- Turns the fore-and-aft push of the tail servo's rod into a sideways push on the tail rotor's pitch slider.
- Pivot (datum): a fixed vertical brass bush, 2.95 mm across and 4.1 mm long, hanging below a post on the gearbox.
- Slider: a 3 mm ball, 9.5 mm aft of the pivot and 1.15 mm below the post's face. It needs 2.0 mm of travel each way, with little play.
- Rod: moves 2.24 mm each way, square to the slider's travel. It ends in a snap-on socket for a 3 mm ball, in an eye 5.2 mm across and 1.6 mm thick.
- With the servo stalled: 14 N from the rod, 16 N at the slider.
- 4,000 needed a year; must come off with one screw.

The travels set the second arm: 9.5 x 2.24 / 2.0 gives about 10.5 mm, square to the first.

It is moulded in PA6-GF30 as a 2.2 mm plate with arms 3 mm wide and a gusset in the corner between them. Round each bore the plate swells to 5.4 mm, which leaves 1.2 mm of wall. The rod's ball is moulded on; where its stem leaves the arm it is 2 mm thick, and a stalled 14 N makes about 50 MPa there.

Play at the tail shows up as wander in flight, so both bores are moulded small and reamed in a jig: 3.0 mm for the bush and 3.03 mm for the slider's ball. A hub 5 mm across makes the pivot 4 mm long, so the crank doesn't rock, and leaves 0.1 mm of end play on the bush.

The mould parts through the ball.

The part in CadQuery (millimetres):

```python
"""Bellcrank."""

import cadquery as cq

SNUG = 0.03
BALL_D = 3
NECK_D = 1.4
CRANK_ARM = 9.5
CRANK_REACH = 10.5
CRANK_T = 2.2
CRANK_HUB_L = 4
BUSH_D = 3


def link_ball(root, centre, root_d=2.4):
    """A moulded ball on a tapered stem."""
    way = cq.Vector(centre) - cq.Vector(root)
    stem = cq.Solid.makeCone(root_d / 2, NECK_D / 2, way.Length, cq.Vector(root), way)
    return cq.Workplane("XY", origin=centre).sphere(BALL_D / 2).union(cq.Workplane(obj=stem))


CORED = 0.4  # under size, where a bore is drilled and reamed
CRANK_BORES = ((0, BUSH_D), (CRANK_ARM, BALL_D + SNUG))  # x, diameter: for its bush, and for the slider's ball
drilled = True

crank = (
    cq.Workplane("XY")
    .polyline([(0, -1.5), (CRANK_ARM, -1.5), (CRANK_ARM, 1.5), (4, 1.5), (1.5, 4), (1.5, CRANK_REACH - 3), (-1.5, CRANK_REACH - 3), (-1.5, 0)])
    .close()
    .extrude(CRANK_T / 2, both=True)
)
for x in (0, CRANK_ARM):
    crank = crank.union(cq.Workplane("XY").center(x, 0).circle(2.7).extrude(CRANK_T / 2, both=True))
crank = crank.union(cq.Workplane("XY").circle(5 / 2).extrude(CRANK_T / 2 - CRANK_HUB_L))
crank = crank.union(link_ball((0, CRANK_REACH - 3.3, 0), (0, CRANK_REACH, 0), CRANK_T - 0.1))
for x, d in CRANK_BORES:
    bore = cq.Workplane("XY", origin=(x, 0, -CRANK_HUB_L)).circle((d if drilled else d - CORED) / 2).extrude(CRANK_HUB_L + CRANK_T)
    crank = crank.cut(bore)

result = crank
```
